- Wipes dust and small chips off a steel band ahead of a moving table, at up to 1,000 mm/s, in both directions of travel.
- Datum: x outward from the back face of a steel flange, z from the cylinder's mounting face.
- Band: 16 wide, 0.15 thick, polished, top at z 36.95. It lies on an aluminium seat.
- Flange: lower edge at z 42, fixed by screws.
- Pocket behind the flange: 16.2 wide, 0.85 deep, open below and to the front under the flange.
- A window in the pocket's back wall starts at z 43.6; the part must stay below it.
- Light grease on the band, 5 to 60 °C.
- It must be replaceable once the flange is off.
- Quantity: 6,000 a year.

A lip that wipes a greased band wants oil-resistant rubber, so this is NBR, pressed in a mould.

The upper part is a flat web 1 mm thick, from z 43.6 down to 39.6. In a pocket 0.85 mm deep the flange squeezes its top 1.6 mm by 15 %, which holds it without glue or screws. It comes out as soon as the flange is off.

Below the web the lip leans outward at 45°, about 1.1 mm thick. Leaning forward, it lifts dirt off the band ahead of the table. Its sole is drawn to z 36.7, which is 0.25 mm below the band's top, so the lip is always bent a little and follows small waves in the band. The slope lets it bend where an upright edge would have to be compressed. But nothing in the pocket stops the web from rising: if it is loose while the flange goes on, the band pushes it up by those 0.25 mm and the lip then barely touches. So the scraper is laid in its pocket off the table, with the web's top level with the window's lower edge, and the flange is held against it until the screws are tight. The cover that has the pocket comes off with the same screws.

At 16 mm it is as wide as the band and has 0.1 mm on each side in the pocket. The section is the same across the whole width. The mould parts along the back, clear of the wiping edge.

CAD program (OpenSCAD, mm):

```openscad
// End scraper. Origin: under the flange's back face, in the middle of the band's width, level with the cylinder's mounting face.

$fn = 96;

BAND_W = 16;
BAND_T = 0.15;
BAND_Z = 36.8;
COVER_SCREW_Z = 46.5;
STOPPER_RIB_H = 5;
STOPPER_RIB_PLAY = 0.4;
SCRAPER_T = 1;
SCRAPER_KNEE_Z = 39.6;
SCRAPER_PRESS = 0.25;
SCRAPER_KNEE_R = 1;
SCRAPER_Z = COVER_SCREW_Z - STOPPER_RIB_H / 2 - STOPPER_RIB_PLAY;

SCRAPER_SOLE_Z = BAND_Z + BAND_T - SCRAPER_PRESS;
SCRAPER_REACH = SCRAPER_KNEE_Z - SCRAPER_SOLE_Z;  // the lip leans out at 45 degrees

module section() {
    sole = SCRAPER_SOLE_Z;
    // rounds the knee, the only inner corner
    offset(r = -SCRAPER_KNEE_R) offset(delta = SCRAPER_KNEE_R)
        polygon([
            [0, SCRAPER_Z],
            [-SCRAPER_T, SCRAPER_Z],
            [-SCRAPER_T, SCRAPER_KNEE_Z],
            [SCRAPER_REACH - SCRAPER_T, sole],
            [SCRAPER_REACH, sole],
            [SCRAPER_REACH, sole + 0.5],
            [0, SCRAPER_KNEE_Z + 0.5]
        ]);
}

module scraper() {
    rotate([90, 0, 0])
        linear_extrude(height = BAND_W, center = true)
            section();
}

scraper();
```
